- Carries the gearbox and motor of a lift's ball screw, in line with the screw. Datum: the screw's axis.
- Screw side: a spacer tube, 51.98 outside and 44 inside, must be centred by this piece. It presses on it with about 9 kN.
- Four M8 tie screws at ±38 across, ±26 up, with washers on the motor side and 15.9 mm sleeves on the screw side. The sleeves end 4 mm short of the tube.
- Motor side: gearbox of 60 diameter with a 40 mm spigot, 3 long, and four M5 threads on a 52 circle at 45°. Their screws go in from the screw side, before the tube; heads are 8.5 x 5.
- Torque 29 Nm; gearbox and motor weigh 3.3 kg.
- 60 a year.

Tube and gearbox must share one axis, so both seats are bored in one set-up: 52 for the tube, 40 for the spigot. That makes it a milled piece, from 15.88 mm flat bar in 6061.

The tube's seat is 4 mm deep, the amount by which the tube outreaches the sleeves.

The awkward point is that the gearbox's screws lie on a 52 circle, right under the tube's rim. I sink their heads 9.5 mm into 10 mm pockets. A 5 mm head then ends half a millimetre below the seat, and 6.4 mm of metal stays under it.

The outline, 96 x 72, leaves 10 mm from each tie screw's centre to the edges. Between those screws the tube's 9 kN bends the plate. Across the bore, its weakest section, I get about 100 MPa, well under half the alloy's yield, so aluminium will do.

CAD program (CadQuery, mm):

```python
"""Motor plate. z = 0 is the face toward the screw."""

import cadquery as cq

PLATE_16 = 15.88
CLEAR = {3: 3.4, 4: 4.5, 5: 5.5, 6: 6.6, 8: 9, 10: 11, 12: 12.5, 22: 22.3}  # 22.3: IEC 60947-5-1 push buttons
BLOCK_H = 72
BLOCK_HOLES = [(x, z) for x in (-38, 38) for z in (-26, 26)]
THRUST_BEARING = (25, 52, 15)  # 7205 B
BELL_SEAT = 4
MOTOR_PLATE_W = 96
LIFT_GEAR_SPIGOT = 40
LIFT_GEAR_PCD = 52
GEAR_SCREW_SINK, GEAR_SCREW_ROOM = 9.5, 10

result = (
    cq.Workplane("XY")
    .rect(MOTOR_PLATE_W, BLOCK_H)
    .extrude(-PLATE_16)
    .edges("|Z")
    .fillet(6)
    .faces(">Z")
    .workplane(origin=(0, 0, 0))
    .cboreHole(LIFT_GEAR_SPIGOT, THRUST_BEARING[1], BELL_SEAT)
    .faces(">Z")
    .workplane(origin=(0, 0, 0))
    .polarArray(LIFT_GEAR_PCD / 2, 45, 360, 4)
    .cboreHole(CLEAR[5], GEAR_SCREW_ROOM, GEAR_SCREW_SINK)
    .faces(">Z")
    .workplane(origin=(0, 0, 0))
    .pushPoints(BLOCK_HOLES)
    .hole(CLEAR[8])
)
```
